In our powered ankle a ball screw passes down through an opening in the housing's floor. Close that opening against drips and grit, and give the screw's bellows something to hang from.

From the ankle axis, x to the heel and z up: the floor lies between z 14.5 and 17. Its opening starts at x 22.2, is 28.6 mm wide and runs out through the rear edge at x 43. Behind that edge, the rear cover leaves a round well of 14.3 mm radius about x 36.3. The side walls inside are 36 mm apart, and the motor swings just above z 29.

The screw's shank is 12 mm thick. Near the top of your room its axis wanders between x 35.0 and 36.8. The bellows is 24 mm across at its cuffs and folds no shorter than 12 mm. The nut's yoke below it rises to z 11.5. There is no load but the bellows' pull. 200 a year.

The height decides this part. With the yoke up at z 11.5, a bellows hung from the floor's underside would have 3 mm to fold into, and it needs 12. So the guard is a cup turned upside down. Its roof is at z 28, which leaves 15.3 mm under it.

It is printed in PA12, since a plug, a flange and a thin cup in one piece would take a lot of milling for a part that carries nothing. The roof is 1.2 mm thick and the cup's wall 1.1 mm.

The cup's bore is 26 mm, to clear the bellows. The roof's hole is 16 mm about x 36.3: the shank stays at least 0.6 mm clear on the front side and 1.5 mm on the rear. A 2.5 mm plug fills the floor's opening with 0.1 mm to spare on each flank. At the front the cup itself just touches the opening's edge, at x 22.2; a guard printed a little large moves back into the 0.2 mm that the rear cover's well leaves. A flange 34 mm wide lies on the floor above the plug and gives the sealing adhesive a face. The flange ends at x 43. Behind that, nothing lies over the 0.2 mm slit between the cup and the well, and it would let in drips and grit. So a bead of neutral-curing silicone sealant is laid along the plug's rear edge and round the back of the cup just before the rear cover slides on, and fills the slit. It must be laid afresh whenever that cover has been off.

The part in FreeCAD (millimetres):

```python
"""Screw guard. It fills the floor's opening, and the bellows hangs from its roof."""

import FreeCAD as App
import Part
from FreeCAD import Vector

lug_x = 43
floor_z = 14.5
lug_in = 18
bay_floor = 17
guard_slot = (22.2, 14.3)
guard_x, guard_r, guard_top, guard_wall, guard_hole = 36.3, 13, 28, 1.2, 16  # the cup that closes the floor round the screw


def window(x0, y0, x1, y1, z0, height, radius=0):
    """A plate from two opposite corners, with its upright edges rounded."""
    plate = Part.makeBox(x1 - x0, y1 - y0, height, Vector(x0, y0, z0))
    if radius:
        upright = [e for e in plate.Edges if e.BoundBox.ZLength > height / 2]
        plate = plate.makeFillet(radius, upright)
    return plate


def cylinder(radius, z0, z1):
    """An upright cylinder on the screw's axis."""
    return Part.makeCylinder(radius, z1 - z0, Vector(guard_x, 0, z0))


(front, half), outside = guard_slot, guard_r + guard_wall
guard = window(front + 0.1, 0.1 - half, lug_x, half - 0.1, floor_z, bay_floor - floor_z)
guard = guard.fuse(window(front - 1.5, 1 - lug_in, lug_x, lug_in - 1, bay_floor, guard_wall, 2))
guard = guard.fuse(cylinder(outside - 0.1, floor_z, guard_top))  # silicone sealant fills the slit between it and the rear cover's well
guard = guard.removeSplitter()
guard = guard.cut(cylinder(guard_r, floor_z - 1, guard_top - guard_wall))
guard = guard.cut(cylinder(guard_hole / 2, floor_z - 1, guard_top + 1))

result = guard.removeSplitter()
Part.show(result)
```
